Each outlet of a power strip has a two-colour lamp on a circuit board deep inside. This part brings its light to the front. In mm, z is 0 at the underside of the outlet block's 2 thick flange, and x runs along the strip, measured from the lamp's centre.

- The board's surface is at z −29.6.
- The lamp and its solder joints take up to 3.2 in x and 0.8 in height.
- The flange has an opening 3.9 in x by 2.3 across.
- Between flange and board the free space is 2.5 deep and reaches 2.9 to either side in x.
- The state must also be seen from the side of the strip.
- It goes in from behind before the board is screwed on, and must then stay put without glue or screws.
- 240,000 a year; indoors, up to 60 °C.

Clear polycarbonate carries the light and stands the heat. The part is flat, 2 mm thick, with one outline. It is moulded lying down in a polished mould, gated on its side, with no undercut.

The body is 5.6 mm wide and the lens 3.6 mm. The step between them forms two shoulders just under the flange, so the pipe cannot come out at the front. At the other end it stands on the board. Block and board trap it between them with 0.15 mm of play.

A notch 3.6 mm wide and 1 mm high straddles the lamp. The two 1 mm legs beside it rest on the board, so nothing presses on the lamp.

The lens passes through the flange and stands 1 mm proud, with its corners rounded to 0.9 mm, so light also leaves along the strip. Polished all over, the lens would stay almost dark seen square from the strip's side, because its flat faces would keep the light in. So the mould is matt on both flat faces over the proud 1 mm, spark-eroded to about Ra 3 µm, and they scatter light to the sides. The front gives up a little light for this. The mould opens square to these faces, so the matt surface doesn't drag as the part comes out. The lens has 0.15 mm of play all round in the opening.

The part in CadQuery (millimetres):

```python
"""Light pipe. Lies flat, y along the light; the fork stands astride the LEDs."""

import cadquery as cq

FLANGE = (109, 44.6, 2)
PLAY = 0.15  # a side, where a moulding places another piece
PIPE_T = 2
LENS_W = 3.6
PIPE_W = 5.6
RELAY_BOARD_Z = -29.6

board = cq.Workplane("XY", origin=(0, RELAY_BOARD_Z, 0))

# polished, but matt on both flat faces over the 1 mm that stands proud of the flange
lens = board.box(
    LENS_W, FLANGE[2] + 1 - RELAY_BOARD_Z, PIPE_T, centered=(True, False, True)
).edges("|Z and >Y").fillet(0.9)

pipe = (
    lens
    .union(board.box(PIPE_W, -PLAY - RELAY_BOARD_Z, PIPE_T, centered=(True, False, True)))
    .cut(board.box(LENS_W, 2, PIPE_T))
)

result = pipe
```
